- Closes the side of a robot's wrist over the bend axis.
- Datum: outer face of a drive plate, 142 diameter and 6 thick, on that axis.
- Screw heads on the plate stand 4 high, within 64 diameter.
- Behind the plate's edge lies the wrist housing, solid from 118 to 142 diameter and at least 12 deep.
- The cover's fastening must also clamp the plate to the housing. That joint passes the bend drive's torque, 137 N m at peak.
- The cover should also be held to the plate itself, further in.
- It is an outside surface that people touch, in a hall with grinding dust.
- One per robot, 300 robots a year.

The rim of this cover is part of a torque joint, so a thin pressed lid won't do. It is turned from 6061 bar, drilled, counterbored and tumbled, which takes the sharp edges off.

The rim is 142 across and 4 thick. Sixteen M4 screws on a 130 circle pass through it and the plate into the housing, in the middle of the solid ring. At 137 N m each has to hold only 132 N by friction. Their counterbores cut into the edge of the raised middle, so every head sits flat on the rim.

The middle rises to 9 above the plate, with a top 3 thick. The hollow under it is 104 across and 6 deep, which clears the screw heads by 2. The thick ring left round the hollow takes eight M3 screws on a 113 circle, sunk 3.5, that hold the cover to the plate.

The part in build123d (millimetres):

```python
"""Wrist cover. z runs outward along the bend axis from the wrist's centre; the drive plate's outer face is at z = 99.5."""

from math import cos, radians, sin, tan
from typing import NamedTuple
from build123d import *

LEAD = 0.5  # lead-in chamfer
POINT = 140  # drill point
PITCH = {3: 0.5, 4: 0.7, 5: 0.8, 6: 1, 8: 1.25, 10: 1.5, 12: 1.75, 16: 2}
CLEARANCE = {3: 3.4, 4: 4.5, 5: 5.5, 6: 6.6, 8: 9, 10: 11, 12: 13.5, 16: 18}
COUNTERBORE = {3: 6.5, 4: 7.8, 5: 10, 6: 11, 8: 14, 10: 17.5, 12: 20, 16: 26}


def polar(radius, angle):
    return radius * cos(radians(angle)), radius * sin(radians(angle))


def ring(circle, count, start=0, centre=(0, 0)):
    """Even spots on a bolt circle."""
    return tuple((centre[0] + x, centre[1] + y) for x, y in (polar(circle / 2, start + 360 * k / count) for k in range(count)))


def facing(way, at):
    """The plane whose normal is that axis, at that coordinate. Its x and y are the other two axes, in order; y runs backwards for +Y, -Z and -X."""
    normal = {"X": Vector(1, 0, 0), "Y": Vector(0, 1, 0), "Z": Vector(0, 0, 1)}[way[1]]
    return Plane(normal * at, (0, 1, 0) if way[1] == "X" else (1, 0, 0), normal if way[0] == "+" else -normal)


class Holes(NamedTuple):
    """A set of like holes that enter a face: plain, reamed or tapped, with or without a counterbore."""

    face: Plane
    spots: tuple
    d: float
    depth: float
    pitch: float = 0
    through: bool = False
    sunk: tuple = (0, 0)  # counterbore, across and deep
    reamed: bool = False
    tip: int = POINT
    edge: float = 0  # chamfer at its mouth

    @property
    def mouths(self):
        return [self.face.location * Pos(x, y) for x, y in self.spots]

    @property
    def seats(self):
        return [mouth * Pos(0, 0, -self.sunk[1]) for mouth in self.mouths]

    @property
    def drill_d(self):
        return round(self.d - self.pitch + 0.01, 1) if self.pitch else round(self.d - 0.2, 1) if self.reamed else self.d

    @property
    def drill_depth(self):
        return self.depth if self.through else self.depth + (2 * self.pitch if self.pitch else 1.5 if self.reamed else 0)

    @property
    def point(self):
        return self.drill_d / 2 / tan(radians(self.tip / 2))

    @property
    def threads(self):
        ends = [(m.position, (m * Pos(0, 0, -self.depth)).position) for m in self.mouths]
        return [{"male": False, "d": self.d, "pitch": self.pitch, "from": list(a), "to": list(b)} for a, b in ends]


def clear(face, spots, screw, depth, sunk=0):
    return Holes(face, spots, CLEARANCE[screw], depth, through=True, sunk=(COUNTERBORE[screw], sunk) if sunk else (0, 0))


def drill(*sets, above=0):
    """Cuts sets of holes in the part that is being built; above: how far metal may stand over their face."""
    for holes in sets:
        across, deep = holes.sunk
        wide = across or holes.d
        steps = [(0, above), (wide + 2 * holes.edge, above), (wide, -holes.edge)] if holes.edge else [(0, above), (wide, above)]
        steps += [(across, -deep), (holes.d, -deep)] if across else []
        steps += [(holes.d, -holes.depth)]
        if holes.drill_depth > holes.depth:
            steps += [(holes.drill_d, -holes.depth), (holes.drill_d, -holes.drill_depth)]
        tool = turned(steps + [(0, -holes.drill_depth - (0 if holes.through else holes.point))])
        with Locations(*holes.mouths):
            add(tool, mode=Mode.SUBTRACT)


def corners(profile):
    """A half section (diameter, z, edge) as (radius, z, arc): an edge over 0 is a chamfer, under 0 a radius; arc is signed, for the side that ends there."""
    points, out = [Vector(p[0] / 2, p[1]) for p in profile], []
    for k, (here, given) in enumerate(zip(points, profile)):
        edge = given[2] if len(given) > 2 else 0
        back, on = (points[k - 1] - here).normalized(), (points[(k + 1) % len(points)] - here).normalized()
        cut = edge if edge >= 0 else -edge / tan(radians(back.get_angle(on) / 2))
        a, b = here + back * cut, here + on * cut
        out += [(a.X, a.Y, 0), (b.X, b.Y, 0 if edge > 0 else edge * (1 if back.cross(on).Z < 0 else -1))] if edge else [(a.X, a.Y, 0)]
    return out


def section(profile):
    nodes = corners(profile)
    with BuildSketch(Plane.XZ) as half:
        with BuildLine():
            for a, b in zip([nodes[-1], *nodes], nodes):
                RadiusArc(a[:2], b[:2], b[2]) if b[2] else Line(a[:2], b[:2])
        make_face()
    return half.sketch


def turned(profile, plane=Plane.XY):
    """A half section revolved about the plane's normal."""
    with BuildPart() as solid:
        revolve(section(profile), Axis.Z)
    return plane.location * solid.part


class Wave(NamedTuple):
    """A hollow strain wave unit: its flange seats on z = 0, the output looks up, the input end down."""

    name: str
    ratio: int
    flange: int
    flange_thick: int
    circle: int
    screw: int
    body: int
    depth: float
    output_z: int
    input_z: float
    bore: int
    shaft: int
    output: int
    output_circle: int
    output_count: int
    input: int
    input_circle: float
    grams: tuple

    @property
    def bolts(self):
        return Holes(facing("+Z", self.flange_thick), ring(self.circle, 12), self.screw + 0.5, self.flange_thick, through=True)

    @property
    def output_taps(self):
        return Holes(facing("+Z", self.output_z), ring(self.output_circle, self.output_count), 4, 6, PITCH[4], through=True)

    @property
    def input_taps(self):
        return Holes(facing("-Z", self.input_z), ring(self.input_circle, 6), 3, 4.5, PITCH[3], through=True)


WAVE_25 = Wave("strain wave reducer, hollow unit 25, 80 to 1, 63 N m, bore 29", 80, 115, 9, 102, 4, 90, 27.5, 21, -33.5, 29, 35, 76, 57, 12, 42, 35.5, (1428, 420, 200))  # the bend drive's reducer


class Mitre(NamedTuple):
    """A straight mitre gear with its apex at the origin."""

    module: float
    teeth: int
    face: int
    bore: int
    hub: int
    fixing: int  # its set screw or cross pin, from the apex
    back: int


BEND_MITRE = Mitre(1.5, 30, 9, 20, 29, 30, 35)
HUB_FLANGE = 4
J5_SEAT = BEND_MITRE.back + HUB_FLANGE - WAVE_25.input_z
J5_OUTPUT = J5_SEAT + WAVE_25.output_z
CHEEK_R = 72
COVER_SPOTS = ring(130, 16, 11.25)
BEND_PLATE_TOP = J5_OUTPUT + 6
COVER_RIM = J5_OUTPUT + 10
COVER_TOP = J5_OUTPUT + 15
COVER_PROFILE = [(0, COVER_TOP - 3), (104, COVER_TOP - 3), (104, BEND_PLATE_TOP), (2 * CHEEK_R - 2, BEND_PLATE_TOP, LEAD), (2 * CHEEK_R - 2, COVER_RIM, 1), (128, COVER_RIM), (124, COVER_TOP, -2), (0, COVER_TOP)]
COVER_BOLTS = clear(facing("+Z", COVER_TOP), COVER_SPOTS, 4, COVER_TOP - BEND_PLATE_TOP, COVER_TOP - COVER_RIM)
COVER_INNER_BOLTS = clear(facing("+Z", COVER_TOP), ring(113, 8, 22.5), 3, COVER_TOP - BEND_PLATE_TOP, 3.5)

with BuildPart() as cover:
    revolve(section(COVER_PROFILE), Axis.Z)
    drill(COVER_BOLTS, COVER_INNER_BOLTS)

result = cover.part
```
